One block must carry all valves of a hydraulic pipe saw; 100 a year, outdoors, light. X points down a 45 degree plate, with 0 at the bend along its lower edge, Y across, Z off it.

Plate: M8 threads at (-48, 144.5), (-92, 144.5), (-70, 171.5); free from Y 130 to 245.
Down-slope face: supply (106 bar) and tank couplers, G1/2.
Top: saw valve on G1/2 ports 120 mm apart along X; feed valve at (-65, 199), four 6 mm ports at 14 mm pitch in the order A, P, B, T, M5 screws 56 x 28 mm apart; 15 bar cartridge, G1/2, nose 16 x 36 mm.
Low-Y side: saw motor's two G1/2 lines. High-Y side: feed motor's two G1/4 lines.
Inside: G1/4 check valve, M5 bleed screw.

The feed must live on the saw's return oil (30 L/min), ahead of the cartridge, and return through the check valve. The bleed takes a stalled saw's leakage to tank.

Cross-drilled galleries replace a nest of pipes. The block is 170 x 85 x 62 mm, milled from 6061-T6 and drilled from five sides. As a solid it weighs 2.4 kg; steel would weigh 7.

Two rows keep the circuits apart. The saw's pressure side runs at Y 158, return and feed at Y 199. Galleries of 11 mm carry 30 L/min at 5.3 m/s.

The return gallery lies low, at Z 20, and the tank bore above it at Z 40. The cartridge's hole runs into both; its nose ends at Z 26, just above the gallery, and so seals between them. The feed valve's P port drills down to the return gallery, which gives it oil only while the saw passes some. Its T port leads through the check valve to tank, and below it the bleed screw joins the return gallery.

The tightest wall at full pressure is 3.5 mm, where the mounting screws pass the saw's gallery: 10.6 x 5.5 / 3.5 = 17 MPa, little for this alloy. The open ends of the two long galleries are threaded G1/4 for plugs.

CAD program (FreeCAD, mm):

```python
"""Valve block. The feed runs on oil that has passed the saw's motor. What leaks through that motor at a stall goes to tank by the bleed, so the feed stops with the saw."""

import FreeCAD as App
import Part
from FreeCAD import Vector
import math

PITCH = {5: 0.8, 6: 1, 8: 1.25, 10: 1.5, 12: 1.75, 20: 2.5}  # ISO 261 coarse threads
G14, G12 = 13.157, 20.955  # ISO 228 pipe threads G1/4 and G1/2
PITCH.update({G14: 1.337, G12: 1.814})
TAP_DRILL = {5: 4.2, 6: 5, 8: 6.8, 10: 8.5, 12: 10.2, 20: 17.5, G14: 11.8, G12: 19}
CLEAR = {5: 5.5, 6: 6.6, 8: 9, 10: 11, 20: 22}  # ISO 273 clearance holes
COUNTERBORE = {6: 11, 8: 15, 10: 18}
POINT_ANGLE = 140  # carbide drills
PLUG_THREAD = 11
CAP_THREAD = 11
BLOCK_X, BLOCK_Y, BLOCK_H = (-146, 24), (135, 220), 62
CUTTER_ROW, FEED_ROW = 158, 199
INLET_X, OUTLET_X, THROTTLE_X, RETURN_X, SUPPLY_Z, UPPER_Z, RETURN_Z = 4, -116, -22, -132, 17, 40, 20
FEED_VALVE_X, FEED_PORT_PITCH, FEED_LINE_Z, FEED_VALVE_SCREW = -65, 14, 36, (28, 14)
FEED_A_X, FEED_P_X, FEED_B_X, FEED_T_X = [FEED_VALVE_X + (k - 1.5) * FEED_PORT_PITCH for k in range(4)]
CARTRIDGE_X = -13
CARTRIDGE_NOSE = (16, 36)
CARTRIDGE_ROOM = 28
CHECK_X = -23
BLEED_Z = 36
FEED_VALVE_SCREWS = [(FEED_VALVE_X + i * FEED_VALVE_SCREW[0], FEED_ROW + j * FEED_VALVE_SCREW[1]) for i in (-1, 1) for j in (-1, 1)]
BLOCK_SCREWS, BLOCK_SCREW_SINK = [(-48, 144.5), (-92, 144.5), (-70, 171.5)], 11
GALLERY_D, TANK_GALLERY_D, FEED_GALLERY_D = 11, 14, 6
PORT_DEPTH = {G12: 14, G14: PLUG_THREAD, 5: 8}
X, Y, Z = Vector(1, 0, 0), Vector(0, 1, 0), Vector(0, 0, 1)


def point_length(d):
    return d / 2 / math.tan(math.radians(POINT_ANGLE / 2))


def pilot_depth(d, depth):
    """How deep the tap drill goes for a thread of that depth."""
    return depth + math.ceil(2 * PITCH[d])


def blind_hole(*steps):
    """A hole of (diameter, depth) steps down from z = 0, which ends in the drill's point."""
    corners, top = [(0, 0)], 0
    for d, depth in steps:
        corners += [(d / 2, -top), (d / 2, -depth)]
        top = depth
    corners += [(0, -top - point_length(steps[-1][0])), (0, 0)]
    profile = Part.Face(Part.makePolygon([Vector(x, 0, z) for x, z in corners]))
    return profile.revolve(Vector(0, 0, 0), Z, 360)


def tapped(d, depth):
    return blind_hole((d, depth), (TAP_DRILL[d], pilot_depth(d, depth)))


def mouth(point, way, side=X):
    """The place of a hole whose face looks that way, with its seam on that side."""
    return App.Placement(Vector(*point), App.Rotation(side, way.cross(side), way, "ZXY"))


# mouth, way its face looks, side of the seam (where a crossing bore opens the wall), port, drill, depth
DRILLINGS = {
    "supply": ((BLOCK_X[1], CUTTER_ROW, SUPPLY_Z), X, Z, G12, GALLERY_D, BLOCK_X[1] - INLET_X + 3),
    "tank": ((BLOCK_X[1], FEED_ROW, UPPER_Z), X, Z, G12, TANK_GALLERY_D, BLOCK_X[1] - CHECK_X),
    "check valve": ((CHECK_X, FEED_ROW, UPPER_Z), X, Z, G14, FEED_GALLERY_D, CHECK_X - FEED_T_X + 2),
    "to cutter valve": ((INLET_X, CUTTER_ROW, BLOCK_H), Z, X, G12, GALLERY_D, BLOCK_H - SUPPLY_Z + 3),
    "from cutter valve": ((OUTLET_X, CUTTER_ROW, BLOCK_H), Z, X, G12, GALLERY_D, BLOCK_H - UPPER_Z + 3),
    "cutter gallery": ((BLOCK_X[0], CUTTER_ROW, UPPER_Z), -X, -Y, G14, GALLERY_D, THROTTLE_X - BLOCK_X[0] + 3),
    "to cutter motor": ((THROTTLE_X, BLOCK_Y[0], UPPER_Z), -Y, -X, G12, GALLERY_D, CUTTER_ROW - BLOCK_Y[0] + 3),
    "from cutter motor": ((RETURN_X, BLOCK_Y[0], RETURN_Z), -Y, -X, G12, GALLERY_D, FEED_ROW - BLOCK_Y[0] + 3),
    "return gallery": ((BLOCK_X[0], FEED_ROW, RETURN_Z), -X, -Y, G14, GALLERY_D, CARTRIDGE_X - BLOCK_X[0] + 3),
    "back-pressure valve": ((CARTRIDGE_X, FEED_ROW, BLOCK_H), Z, X, G12, TAP_DRILL[G12], CARTRIDGE_ROOM),
    "feed P": ((FEED_P_X, FEED_ROW, BLOCK_H), Z, X, None, FEED_GALLERY_D, BLOCK_H - RETURN_Z),
    "feed A": ((FEED_A_X, FEED_ROW, BLOCK_H), Z, Y, None, FEED_GALLERY_D, BLOCK_H - FEED_LINE_Z + 2),
    "feed B": ((FEED_B_X, FEED_ROW, BLOCK_H), Z, Y, None, FEED_GALLERY_D, BLOCK_H - FEED_LINE_Z + 2),
    "feed T": ((FEED_T_X, FEED_ROW, BLOCK_H), Z, X, None, FEED_GALLERY_D, BLOCK_H - BLEED_Z),
    "bleed": ((FEED_T_X, FEED_ROW, BLEED_Z), Z, X, 5, TAP_DRILL[5], BLEED_Z - RETURN_Z),
    "line A": ((FEED_A_X, BLOCK_Y[1], FEED_LINE_Z), Y, Z, G14, FEED_GALLERY_D, BLOCK_Y[1] - FEED_ROW + 2),
    "line B": ((FEED_B_X, BLOCK_Y[1], FEED_LINE_Z), Y, Z, G14, FEED_GALLERY_D, BLOCK_Y[1] - FEED_ROW + 2),
}
CARTRIDGE_SEAT = (CARTRIDGE_NOSE[0], BLOCK_H - RETURN_Z + 3)

part = Part.makeBox(BLOCK_X[1] - BLOCK_X[0], BLOCK_Y[1] - BLOCK_Y[0], BLOCK_H, Vector(BLOCK_X[0], BLOCK_Y[0], 0))
for point, way, side, port, d, depth in DRILLINGS.values():
    if port and d == TAP_DRILL[port]:  # the tap drill goes on to the full depth
        holes = [blind_hole((port, PORT_DEPTH[port]), (d, depth))]
    elif port:
        holes = [tapped(port, PORT_DEPTH[port]), blind_hole((d, depth))]
    else:
        holes = [blind_hole((d, depth))]
    for hole in holes:
        hole.Placement = mouth(point, way, side)
        part = part.cut(hole)

seat = blind_hole(CARTRIDGE_SEAT)
seat.Placement = mouth((CARTRIDGE_X, FEED_ROW, BLOCK_H), Z)
part = part.cut(seat)

for x, y in FEED_VALVE_SCREWS:
    part = part.cut(tapped(5, CAP_THREAD).translated(Vector(x, y, BLOCK_H)))

for x, y in BLOCK_SCREWS:
    part = part.cut(Part.makeCylinder(CLEAR[8] / 2, BLOCK_H + 2, Vector(x, y, -1)))
    part = part.cut(Part.makeCylinder(COUNTERBORE[8] / 2, BLOCK_SCREW_SINK + 1, Vector(x, y, BLOCK_H - BLOCK_SCREW_SINK)))

result = part
Part.show(result)
```
